We need the wheel that turns the spindle of a hand-cranked dividing head, 40 crank turns to one. Measure from its nut-side face.
- Spindle: 29.99 mm seat, with a 35 mm shoulder at 40 mm. A nut clamps the other end. A 5 mm wide key, 16 long with round ends, stands 2 mm out of the seat.
- Worm: single start, right-hand, module 1.25, lead angle 3.6°, pitch diameter 19.9. Its axis crosses at 34 mm, 35 mm from the spindle axis.
- Brake ring: bore 42.04, lying from 0.1 to 11.9 mm. It grips this part to hold the spindle during a cut.
- Housing bore: 63 mm.

Indexing puts 5 Nm through the teeth. A cut puts 20 Nm through the brake and the key. It is oiled by hand. 1,500 a year.

One piece carries teeth, brake drum and keyway, so the brake's 20 Nm goes to the spindle without passing the teeth. The key sees 20 Nm / 15 mm = 1,333 N on 2 × 11 mm of straight flank, about 61 MPa.

I turn the blank, broach the keyway, and hob 40 teeth at a 3.6° helix straight through a 12 mm face centred on the worm. The hub behind the teeth is 46 mm, just under the 47 mm root circle, so the hob runs out freely. A throated wheel would spread the contact better but needs a plunging hob. Straight teeth touch the worm at a point, so the steel is a nitriding grade and gets a hard skin.

The drum is 42 mm across and 12 long, and keeps 3.5 mm of wall over the keyway's corners. Bore and drum are ground after nitriding.

CAD program (build123d, mm):

```python
"""Worm wheel."""

from math import acos, atan, cos, degrees, pi, radians, sin, tan
from build123d import *

Z = Vector(0, 0, 1)


def polar(r, angle):
    return r * cos(radians(angle)), r * sin(radians(angle))


WHEEL_L = 40
WHEEL_HUB, DRUM_D, DRUM_L = 46, 42, 12
WHEEL_SEAT = 30
KEY = 5
KEY_DEEP = 3
MODULE = 1.25
TEETH = 40
LEAD_ANGLE = 3.6
WHEEL_FACE = 12
LEAD = pi * MODULE / cos(radians(LEAD_ANGLE))
WHEEL_PITCH_D = TEETH * LEAD / pi
WHEEL = [(WHEEL_SEAT, 0, 0.5), (DRUM_D, 0, 0.5), (DRUM_D, DRUM_L), (WHEEL_HUB, DRUM_L, 0.5), (WHEEL_HUB, WHEEL_L - WHEEL_FACE),
         (WHEEL_PITCH_D + 2 * MODULE, WHEEL_L - WHEEL_FACE, 0.5), (WHEEL_PITCH_D + 2 * MODULE, WHEEL_L, 0.5), (WHEEL_SEAT, WHEEL_L, 0.5)]


def section(profile):
    face = Face(Wire.make_polygon([(p[0] / 2, 0, p[1]) for p in profile]))
    for d, z, size in (p for p in profile if len(p) > 2):
        corner = [face.vertices().sort_by_distance((d / 2, 0, z))[0]]
        face = face.chamfer_2d(size, size, corner) if size > 0 else face.fillet_2d(-size, corner)
    return face


def turned(profile, at=Plane.XY, mode=Mode.ADD):
    revolve(at * section(profile), Axis(at.origin, at.z_dir), mode=mode)


def hobbed(module, teeth, z, width, shift=0, helix=0):
    """Cuts 20 degree involute teeth; at half the width a tooth lies on +X. The backlash comes off the worm."""
    pitch_r = module * teeth / 2 / cos(radians(helix))
    angle = atan(tan(radians(20)) / cos(radians(helix)))
    base_r, tip_r, root_r = pitch_r * cos(angle), pitch_r + module * (1.1 + shift), pitch_r - module * (1.25 - shift)
    start = (pi / 2 - 2 * shift * tan(radians(20))) / teeth - tan(angle) + angle
    rolls = [(r, acos(min(base_r / r, 1))) for r in (root_r + (tip_r - root_r) * k / 6 for k in range(7))]
    left, right = (Edge.make_spline([Vector(*polar(r, s * degrees(start + tan(roll) - roll))) for r, roll in rolls]) for s in (1, -1))
    gap = Face(Wire([left, Edge.make_three_point_arc(left @ 1, (tip_r, 0, 0), right @ 1), right, Edge.make_line(right @ 0, left @ 0)]))
    twist = degrees(width * tan(radians(helix)) / pitch_r)
    gap = Solid.extrude_linear_with_rotation(gap, (0, 0, 0), Z * width, twist) if helix else Solid.extrude(gap, Z * width)
    with Locations((0, 0, z)), PolarLocations(0, teeth, 180 / teeth - twist / 2):
        add(gap, mode=Mode.SUBTRACT)


KEYWAY_TOP = WHEEL_SEAT / 2 + KEY - KEY_DEEP + 0.3

with BuildPart() as wheel:
    turned(WHEEL)
    hobbed(MODULE, TEETH, WHEEL_L - WHEEL_FACE - 1, WHEEL_FACE + 2, helix=LEAD_ANGLE)
    Box(KEYWAY_TOP, KEY, WHEEL_L, align=(Align.MIN, Align.CENTER, Align.MIN), mode=Mode.SUBTRACT)

result = wheel.part
```
